- Insulates and locates the five mains terminals on top of a 400 V converter.
- Datum: midway between two M4 fixings, x ±74, on an earthed steel plate; y points to the rear.
- Five copper bars, 16 × 2, at 26 pitch. Each lies 15 above the plate from y 30 to −29, then turns down through a window in the plate. It has an M6 stud at y 13 and a hole for a 3.5 mm thread-forming screw at y 25.
- Lugged cables of 16 or 25 mm² leave toward the front, then rise. The case's lip is at y −68.
- A hood fits over the block: 158 wide inside at its base, rear wall at y 35.5, 36.4 high.
- A separate end cap, 12 wide, 70 long and 36 high, stands against each side of the block and leaves 0.5 to the hood. A notch across its underside, 10 wide and 2.5 deep, takes a foot of the block, and the M4 screw holds both.
- Fingers must not reach live metal: no gap over 12 mm.
- Tightening the stud's nut must not turn the bar.
- 1,200 a year; the mould has no slides.

Five live bars on an earthed plate need a rigid insulator that won't feed a fire: glass-filled, flame-retardant nylon, moulded in one piece.

The body is 133 × 88 × 36 mm. Each bar has a pocket 23 wide and 82 long with 3 mm barriers, long enough for a straight lug to end inside. An 11 mm slot in the front wall, open at the top, lets the cable out but no finger in.

The pocket floors stand at 15 mm and are cored from below to 2.5 mm, so that they don't sink. A boss under each floor holds the bar's screw. That screw and a close 16.4 mm slot round the bar's leg are 53 mm apart, and together they resist the nut's torque.

A foot 2.5 mm thick reaches out at each side for the fixings. The walls draft by 0.75° and every feature opens up or down, so the mould pulls straight.

CAD program (build123d, mm):

```python
"""Terminal block."""

from build123d import *

PLAY = 0.2
DUCT = 86
MODULE_H = 17
WALL = 2.5
DRAFT = 0.75
ROOT_R = WALL / 2
BLOCK_X, BLOCK_DEPTH, WAYS, WAY_PITCH = 105, 87, 5, 26
BLOCK_D, BLOCK_H, BARRIER, CAP_W, CAP_NOTCH = 70, 36, 3, 12, 10
BLOCK_W = WAYS * WAY_PITCH + BARRIER
BLOCK_FLOOR, BLOCK_SCREW_X = 15, BLOCK_W / 2 + 7.5
NOSE, CABLE_SLOT = 18, 11  # the front wall's slots take 25 mm2 cable and no finger
BAR_W = 16
BAR_T = 2
BAR_SCREW_Y = 25
WAY_XS = [BLOCK_X + (k - (WAYS - 1) / 2) * WAY_PITCH for k in range(WAYS)]
BOARD = DUCT + MODULE_H
BOARD_T = 2
POST_H = 10
BOARD_FACE = BOARD + BOARD_T
POST_TOP = BOARD_FACE + POST_H
BAR_DEPTH = POST_TOP + BAR_T / 2

floor, ways = Plane.XY.offset(BLOCK_FLOOR), [x - BLOCK_X for x in WAY_XS]
pocket, pockets = (WAY_PITCH - BARRIER, BLOCK_D + NOSE - 2 * BARRIER), [(x, -NOSE / 2) for x in ways]
with BuildPart() as block:
    with BuildSketch(), Locations((0, -NOSE / 2)):
        Rectangle(BLOCK_W, BLOCK_D + NOSE)
    extrude(amount=BLOCK_H, taper=DRAFT)
    with BuildSketch(floor), Locations(pockets):
        RectangleRounded(*pocket, 1.5)
    extrude(amount=BLOCK_H, taper=-DRAFT, mode=Mode.SUBTRACT)
    fillet(block.edges(Select.LAST).group_by(Axis.Z)[0], ROOT_R)
    with BuildSketch(floor), Locations([(x, -BLOCK_D / 2 - NOSE) for x in ways]):
        Rectangle(CABLE_SLOT, 3 * BARRIER)
    extrude(amount=BLOCK_H, taper=-DRAFT, mode=Mode.SUBTRACT)
    with BuildSketch(), Locations(pockets):  # cored from below
        RectangleRounded(*pocket, 1.5)
    extrude(amount=BLOCK_FLOOR - WALL, taper=DRAFT, mode=Mode.SUBTRACT)
    fillet(block.edges(Select.LAST).group_by(Axis.Z)[-1], 0.7)
    with BuildSketch(floor), Locations([(x, BAR_SCREW_Y) for x in ways]):  # screw bosses
        Circle(3.8)
    extrude(amount=-9, taper=DRAFT)
    with BuildSketch():  # feet under the end caps
        Rectangle(BLOCK_W + 2 * CAP_W, CAP_NOTCH - 2 * PLAY)
        Rectangle(BLOCK_W - BARRIER, BLOCK_D, mode=Mode.SUBTRACT)
    extrude(amount=WALL, taper=DRAFT)
    with BuildSketch():
        with Locations([(x, BLOCK_DEPTH - BAR_DEPTH + 1) for x in ways]):
            Rectangle(BAR_W + 2 * PLAY, 2 * BAR_T + 2 * PLAY)
        with Locations([(x, BAR_SCREW_Y) for x in ways]):
            Circle(2.8 / 2)
        with GridLocations(2 * BLOCK_SCREW_X, 0, 2, 1):
            Circle(4.5 / 2)
    extrude(amount=BLOCK_FLOOR, mode=Mode.SUBTRACT)

result = block.part
```
